- Ties the hem of a robot's thin ABS skirt to its base plate. Six stand round the inside of the hem.
- Skirt: vertical inner face for 21 mm above the plate. Seen from above it is curved, with a radius between 215 and 247 mm depending on the spot. The piece is glued there, and one shape must serve everywhere.
- Base plate: 7.9 mm thick, its rim 8 to 10 mm in from the skirt. An M4 screw comes up through it, 19 mm in from the skirt, and is undone whenever the skirt comes off.
- Load: a foot against the hem, up to 200 N, beyond which the robot slides away.
- Thirty a year.

A small block with a curved back and a lasting thread is a natural print, so I make it in PA12.

The back is curved to a radius of 208 mm, slightly tighter than the skirt anywhere. It therefore always touches in the middle, and the gap at its edges stays under 0.05 mm, which the glue fills. One lug serves all six places.

It is 22 mm wide and 16 mm high, within the vertical part of the hem, and offers about 350 mm² to the glue. If one lug took the whole 200 N, the joint would see 0.6 MPa.

From below, a 5 mm hole 11 mm deep takes a melted-in M4 insert, because a thread cut in the plastic would wear out with each removal. The hole sits 19 mm from the back, and the block is 26 mm deep, which leaves 4.5 mm of wall in front of it.

The model, in build123d:

```python
"""Skirt lug. Bonded inside the hem, with its back on x = 0"""

from build123d import *

SKIRT = [(45, 228, 228), (95, 228, 228), (118, 222, 222), (146, 207, 207), (197, 179, 178), (256, 150, 149), (315, 126, 124), (374, 110, 107),
         (431, 102, 99), (488, 102, 98), (545, 111, 100), (602, 126, 104), (657, 141, 109), (712, 150, 112), (757, 152, 113), (830, 147, 110)]
HEM_Z, HEM_R = SKIRT[0][:2]
LUG, LUG_SCREW = (22, 26, 16), 19
DOWN = (Align.CENTER, Align.CENTER, Align.MAX)
Z = Vector(0, 0, 1)


def at(x, y, z, up=Z, across=None):
    """A place whose z axis points along up, and whose x axis along across."""
    return Plane((x, y, z), x_dir=across, z_dir=up).location


def span(x0, x1, y0, y1, radius=0, mode=Mode.ADD):
    """A rectangle of the sketch, by its edges."""
    with Locations(((x0 + x1) / 2, (y0 + y1) / 2)):
        if radius:
            RectangleRounded(x1 - x0, y1 - y0, radius, mode=mode)
        else:
            Rectangle(x1 - x0, y1 - y0, mode=mode)


def discs(points, diameter, mode=Mode.ADD):
    with Locations(*points):
        Circle(diameter / 2, mode=mode)


def drilled(mouths, diameter, depth):
    with Locations(*mouths):
        Cylinder(diameter / 2, depth, align=DOWN, mode=Mode.SUBTRACT)


width, depth, height = LUG
with BuildPart() as lug:
    with BuildSketch():
        discs([(20 - HEM_R, 0)], 2 * (HEM_R - 20))
        span(-depth, 5, -width / 2, width / 2, 3, Mode.INTERSECT)
    extrude(amount=height)
    drilled([at(-LUG_SCREW, 0, 0, -Z)], 5, 11)

result = lug.part
```
